- Carries the right front wheel of a 185 g robot and swings it to steer, 18.5° at most in use.
- Datum: swivel pin's axis at the top face of the lower support; x rearward, y outward, z up.
- Swivel pin: 2.44 mm. The upper support's face is at z 11.1, and upward wheel load goes into it.
- Wheel: axis at z 3.8, hub face at y 6.6. The rim is hollow, 6.6 mm in radius, from y 4.5 outward.
- Wheel pin: shank 2.06 × 3.4, pressed in along the wheel's axis.
- Tie bar: underside at z 4.2. Its pin, shank 2.06 × 2.4, stands at (10.36, −1.68).
- Stop: a fixed wall at x −5.8, from y −2.5 to −8.5. It must limit the swing to 21 to 22° in a right turn, when the arm swings inward; the left knuckle's own stop, through the tie bar, ends a left turn.
- Loads: 6.5 N upward at y 8.25; 70 mN m from a stalled servo.
- Dry indoor use, 20 a year.

The piece needs a bearing, two press seats and a stop. Acetal slides well on the pin, grips pressed shanks and mills easily, so one block does everything.

The swivel column is 10.9 mm tall, which leaves 0.1 mm of play at each end. That height turns the wheel's 54 N mm into side forces of only 4.9 N on the pin. Its bore is 2.5 mm.

A boss 5.6 × 7 mm reaches 6.45 mm out, into the hollow rim, to bring the wheel close to the swivel axis. Its 2 mm hole is 3.5 mm deep and leaves 1.7 mm of acetal before the swivel bore.

The arm is 4 mm thick and passes just under the tie bar. A finger 6.5 mm long meets the wall at 21.5°. A stalled servo puts 70 / 6.5 = 10.8 N across it, about 7 MPa of bending at its root.

Inner corners in plan have a 1.6 mm radius for a 3 mm cutter.

The model, in CadQuery:

```python
"""Right knuckle. Its underside lies on z = 0, which is 0.1 above the brief's datum."""

from math import asin, atan, cos, degrees, radians, sin
import cadquery as cq

LEAD_IN = 0.3  # chamfer on pins and bores
WHEELBASE = 80
FRONT_X = -WHEELBASE / 2
TYRE_D = 22
AXLE_Z = TYRE_D / 2
WHEEL_Y = 17.5  # inner face
FRONT_HUB_Z = 2.1  # the knuckle reaches into the wheel
HUB_PLAY = 0.15
BOARD_T = 1.2
CHASSIS_TOP = 19.5
CHASSIS_Z = CHASSIS_TOP - BOARD_T
STEER_STOP = 21.5
KINGPIN_Y = 13
PIN_HOLE = 2.5
SEAT_HOLE = 2
END_PLAY = 0.1
ARM_L, ARM_EYE_R, ARM_H = 10.5, 2.5, 4
ARM_ANGLE = degrees(atan(KINGPIN_Y / WHEELBASE))  # the arms point at the middle of the rear axle
ARM_DX, ARM_DY = ARM_L * cos(radians(ARM_ANGLE)), ARM_L * sin(radians(ARM_ANGLE))
KNUCKLE_R, KNUCKLE_BOSS_H, KNUCKLE_FILLET = 2.8, 7, 1.6
KNUCKLE_REACH = WHEEL_Y + FRONT_HUB_Z - HUB_PLAY - KINGPIN_Y
STUB_HOLE_DEPTH = 3.5
FINGER_L, FINGER_R = 6.5, 1.5
SHELL_T, TRAY_Z = 1, 3.2
TRAY_TOP = TRAY_Z + SHELL_T
BEAM_T = 3
BEAM_TOP = TRAY_TOP + BEAM_T
PILLAR_X = -48.4
PILLAR_L = 5.2
KNUCKLE_Z = BEAM_TOP + END_PLAY
KNUCKLE_H = CHASSIS_Z - END_PLAY - KNUCKLE_Z
FINGER_ANGLE = degrees(asin((FRONT_X - PILLAR_X - PILLAR_L / 2 - FINGER_R) / FINGER_L)) - STEER_STOP


def knuckle_boss(height):
    return (
        cq.Workplane("XY")
        .moveTo(KNUCKLE_R, 0)
        .lineTo(KNUCKLE_R, KNUCKLE_REACH)
        .lineTo(-KNUCKLE_R, KNUCKLE_REACH)
        .lineTo(-KNUCKLE_R, 0)
        .threePointArc((0, -KNUCKLE_R), (KNUCKLE_R, 0))
        .close()
        .extrude(height)
    )


def upright_edge(x, y):
    """The upright edge of the arm plate nearest to x, y."""
    return cq.selectors.NearestToPointSelector((x, y, ARM_H / 2))


def knuckle_plate():
    """Boss for the wheel, steering arm to the rear, stop finger inward."""
    finger_x = -FINGER_L * sin(radians(FINGER_ANGLE))
    finger_y = -FINGER_L * cos(radians(FINGER_ANGLE))
    arm = (
        cq.Workplane("XY")
        .pushPoints([(ARM_DX / 2, -ARM_DY / 2)])
        .slot2D(ARM_L + 2 * ARM_EYE_R, 2 * ARM_EYE_R, -ARM_ANGLE)
        .extrude(ARM_H)
    )
    finger = (
        cq.Workplane("XY")
        .pushPoints([(finger_x / 2, finger_y / 2)])
        .slot2D(FINGER_L + 2 * FINGER_R, 2 * FINGER_R, 90 - FINGER_ANGLE)
        .extrude(ARM_H)
    )
    # leaves the cutter's radius in the inner corners
    return (
        arm.union(finger)
        .edges("|Z").edges(upright_edge(0.64, -2.64))  # arm to finger
        .fillet(KNUCKLE_FILLET)
        .union(knuckle_boss(ARM_H))
        .edges("|Z").edges(upright_edge(KNUCKLE_R, 2.08))  # arm to boss
        .fillet(KNUCKLE_FILLET)
        .edges("|Z").edges(upright_edge(-2.22, -1.71))  # finger to boss
        .fillet(KNUCKLE_FILLET)
    )


stub_hole = (
    cq.Workplane("XZ", origin=(0, KNUCKLE_REACH, AXLE_Z - KNUCKLE_Z))
    .circle(SEAT_HOLE / 2)
    .extrude(STUB_HOLE_DEPTH)
)

knuckle = (
    knuckle_plate()
    .union(knuckle_boss(KNUCKLE_BOSS_H))
    .union(cq.Workplane("XY").circle(KNUCKLE_R).extrude(KNUCKLE_H))
    .faces(">Z")
    .workplane(origin=(0, 0, 0))
    .cskHole(PIN_HOLE, PIN_HOLE + 2 * LEAD_IN, 90)
    .pushPoints([(ARM_DX, -ARM_DY)])
    .hole(SEAT_HOLE)
    .cut(stub_hole)
)

result = knuckle
```
